- Function: the turntable of a sensor head. It joins three laser scanners and the head's cap to a driven spindle that turns at 50 rpm, with a peak torque of 3 N·m.
- Datum: the spindle's axis and its flat end, 39 mm across, on which the part sits.
- Spindle: a spigot 24 across and 2.5 high, hollow for leads; six M3 threads on radius 16 at 30°, 90° and so on; one 3 mm pin on radius 16 at 0°.
- Scanner seats, on top, at 0°, 120° and 240°: feet 52 wide, starting at radius 95. Each has M4 threads at radius 104, ±16 across, and locating holes for 3 mm pins at radius 120, ±20.
- Cap: three nylon feet on top, on radius 136 at 60°, 180° and 300°, for 3.5 mm screws from below.
- Room: radius 155 inside the cap.
- Each scanner weighs 130 g and must keep its angle after service. 50 heads a year, used indoors.

All neighbours meet flat faces, so I cut a disc from 6 mm 6061 plate, 292 mm across. That leaves 10 mm outside the cap's screws.

Three 80 mm holes lie between the scanner seats. They take out about 240 g and leave spokes 55 mm wide at their narrowest, in line with the seats, and a ring 28 mm wide for the cap's screws.

Position matters more than strength here. The centre is reamed to 24 mm for the spigot, and the pin holes are reamed to 3 mm: one to clock the disc, two for each seat. A seat that has been taken off then returns to its angle. The laser makes only the outline and the three large holes; the others are drilled and reamed in a jig.

The screws carry the torque by friction. Six M3 at 1.5 kN on a radius of 16 mm, with a friction of 0.15, hold 22 N·m against the peak of 3.

The part in CadQuery (millimetres):

```python
"""Scanner carrier."""

import math
import cadquery as cq

SIDES = (1, -1)
CLEAR = {3: 3.4, 4: 4.5, 5: 5.5, 6: 6.6, 8: 9}  # ISO 273 clearance holes
LEAD_IN = 0.5
CARRIER_T = 6
CARRIER_R = 146
CAP_SCREW_R = 136
SEAT_SCREW = (104, 16)
SEAT_DOWEL = (120, 20)
CARRIER_DOWEL_D = 3
SPINDLE_SPIGOT = 24
SPINDLE_PCD = 32


def circle_of(diameter, count, start=0):
    turns = [math.radians(start + 360 * k / count) for k in range(count)]
    return [(diameter / 2 * math.cos(a), diameter / 2 * math.sin(a)) for a in turns]


def seat_spots(x, y):
    """A pair of spots at (x, +-y), repeated at each third of a turn."""
    thirds = [math.radians(a) for a in (0, 120, 240)]
    return [
        (x * math.cos(a) - s * y * math.sin(a), x * math.sin(a) + s * y * math.cos(a))
        for a in thirds
        for s in SIDES
    ]


SPINDLE_SPOTS, SPINDLE_DOWEL = circle_of(SPINDLE_PCD, 6, 30), circle_of(SPINDLE_PCD, 1)
SEAT_SPOTS, SEAT_DOWELS = seat_spots(*SEAT_SCREW), seat_spots(*SEAT_DOWEL)

carrier = (
    cq.Workplane("XY")
    .circle(CARRIER_R)
    .pushPoints(circle_of(156, 3, 60))
    .circle(80 / 2)
    .extrude(CARRIER_T)
)

# Clearance holes for the spindle, seat and cap screws
carrier = (
    carrier.faces(">Z")
    .workplane(origin=(0, 0, 0))
    .pushPoints(SPINDLE_SPOTS)
    .hole(CLEAR[3])
    .faces(">Z")
    .workplane(origin=(0, 0, 0))
    .pushPoints(SEAT_SPOTS)
    .hole(CLEAR[4])
    .faces(">Z")
    .workplane(origin=(0, 0, 0))
    .pushPoints(circle_of(2 * CAP_SCREW_R, 3, 60))
    .hole(4)
)

# Reamed holes with a lead-in: dowels from the top, spindle spigot from below
carrier = (
    carrier.faces(">Z")
    .workplane(origin=(0, 0, 0))
    .pushPoints(SPINDLE_DOWEL + SEAT_DOWELS)
    .cskHole(CARRIER_DOWEL_D, CARRIER_DOWEL_D + 2 * LEAD_IN, 90)
    .faces("<Z")
    .workplane(origin=(0, 0, 0))
    .cskHole(SPINDLE_SPIGOT, SPINDLE_SPIGOT + 2 * LEAD_IN, 90)
)

result = carrier
```
